- Moves a sliding labware deck on a laboratory instrument; it hangs under the deck, an aluminium plate 15.9 mm thick.
- Mating pinion: module 1, 18 teeth, 20° pressure angle, vertical axis. Its teeth reach from 0.5 to 7.5 mm below the deck's underside.
- Travel: 484 mm, centred on the pinion, between hard stops.
- Room: a channel floor lies 10.5 mm below the deck, and a channel wall 22.5 mm from the pinion's axis.
- Home sensor: inductive, M8, range 2 mm on plain steel, flush with the channel floor. It lies 34 mm along the travel from the pinion's axis and 15 mm across, under the rack, and finds home where the rack ends.
- Force: the motor stalls at 0.28 N m, or 31 N at the pitch line.
- Spilt reagents and 70 % ethanol can reach it.
- 300 a year.

Spills rule out plain steel, so the rack is milled from sawn 303 bar and passivated. At 31 N the teeth are hardly loaded, and a free-cutting grade is enough.

It has 166 teeth, 521.5 mm in all. That leaves 18.8 mm beyond the pinion's axis at either end of travel, so the mesh never runs out. The section is 12.7 x 9.525 mm: it covers the pinion's full 7 mm face and stays 1 mm above the channel floor. Tooth gaps are cut 0.05 mm wide of nominal for backlash.

Five M3 cap screws at 120 mm pitch go up into the deck. Their heads sink into 3.5 mm counterbores, or they would scrape the channel. The screw line lies 6.5 mm behind the pitch line, which leaves 2 mm between counterbore and tooth root.

The home sensor reads the rack from 1 mm below. On stainless its range falls to about 1.4 mm, and four of the five counterbores pass right over it with their screw heads 1.5 mm away, so it may drop out at each of these for up to 6.5 mm. The controller's programmer is therefore asked to take only a gap of 10 mm or more for the rack's end, and to set home where that gap begins; the end runs 15 mm past the sensor before the deck meets its stop. If the sensor sees nothing at switch-on, the deck must first back 20 mm away from that stop, which brings the rack over the sensor again from anywhere past its end. The rack suits this: 17.5 mm of whole metal lies between the last counterbore and the end, so the two gaps can't run together.

CAD program (CadQuery, mm):

```python
"""Gear rack, the way up it hangs: z = 0 is its lower face, the deck's underside is at z = 9.525, and y = 0 is the pitch line."""

import math
import cadquery as cq

CLEARANCE = 3.4
CAP_HEAD = 5.5
MODULE, BACKLASH = 1, 0.05
RACK_TEETH, RACK_W, RACK_H = 166, 12.7, 9.525
RACK_L = RACK_TEETH * math.pi * MODULE
RACK_SCREWS = [(120 * k, 6.5) for k in range(-2, 3)]  # whole metal beyond the last one lets homing tell it from the rack's end
SCREW_SEAT = 3.5

flank, half_gap = math.tan(math.radians(20)), (math.pi * MODULE / 2 + BACKLASH) / 2
gap = [(s * (half_gap - y * flank), y) for s, y in ((-1, -MODULE), (-1, 1.25 * MODULE), (1, 1.25 * MODULE), (1, -MODULE))]
gap_centres = [(k - (RACK_TEETH - 1) / 2) * math.pi * MODULE for k in range(RACK_TEETH)]

profile = [(-RACK_L / 2, -MODULE)]
profile += [(centre + x, y) for centre in gap_centres for x, y in gap]
profile += [(RACK_L / 2, -MODULE), (RACK_L / 2, RACK_W - MODULE), (-RACK_L / 2, RACK_W - MODULE)]

underside = cq.Workplane(cq.Plane(origin=(0, 0, 0), xDir=(1, 0, 0), normal=(0, 0, -1)))

rack = (
    cq.Workplane("XY")
    .polyline(profile)
    .close()
    .extrude(RACK_H)
    .copyWorkplane(underside)
    .pushPoints([(x, -y) for x, y in RACK_SCREWS])
    .cboreHole(CLEARANCE, CAP_HEAD + 1, SCREW_SEAT)
)

result = rack
```
